A depth camera looks forward through a window in a robot's front cover. Its two threads are in its back, where no screwdriver reaches once it is in place, so it needs a carrier that can be fitted to it on the bench.

Datum: the camera's axis, on the front face of the steel front wall. The camera is 90 wide, 25 high and 25 deep, weighs 72 g, and has M3 threads 6 deep at x = ±22.5. The wall has M4 threads at x = ±55, through its 6 mm, and 9 mm clearance holes behind the camera's own screws. The camera's lead passes the wall at x = 76, where a rubber guard begins at x = 67.

The cover's skin lies about 32 ahead of the wall at mid-window. The camera should end within 2 or 3 mm of it. 200 a year, indoors.

The camera is screwed to this plate from behind, and the plate to the wall from the front, beside the camera. That needs only a flat strip, laser-cut from 5052 aluminium and tumbled, so that it has no sharp edges.

The thickness of 5 does two jobs. It brings the camera's front to 30 ahead of the wall, about 2 short of the skin. It also lets an M3 x 10 screw reach 5 mm into threads that are 6 deep.

The strip is as high as the camera, 25. It is 126 long, so it ends at x = 63, which is 8 beyond the outer screws and 4 short of the lead's guard. The holes are 3.4 mm at ±22.5 and 4.5 mm at ±55. The outer pair stands 10 mm clear of the camera's ends, enough for the screw heads and a key.

CAD program (build123d, mm):

```python
"""Camera plate."""

from build123d import *

CUT = Mode.SUBTRACT
SIDES = (1, -1)  # left, right
CLEAR = {3: 3.4, 4: 4.5, 5: 5.5, 6: 6.6, 8: 9, 10: 11}  # clearance holes


def holes(d, *points):
    """Circles of one size, to take out of a sketch."""
    with BuildSketch(mode=Mode.PRIVATE) as rounds:
        with Locations(*points):
            Circle(d / 2)
    return rounds.sketch


CAMERA_H = 25
CAMERA_SCREW_X = 22.5
CAMERA_PLATE_T = 5
CAMERA_PLATE_X = 55

with BuildPart() as plate:
    with BuildSketch():
        RectangleRounded(2 * CAMERA_PLATE_X + 16, CAMERA_H, 4)
        add(holes(CLEAR[3], *[(s * CAMERA_SCREW_X, 0) for s in SIDES]), mode=CUT)
        add(holes(CLEAR[4], *[(s * CAMERA_PLATE_X, 0) for s in SIDES]), mode=CUT)
    extrude(amount=CAMERA_PLATE_T)

result = plate.part
```
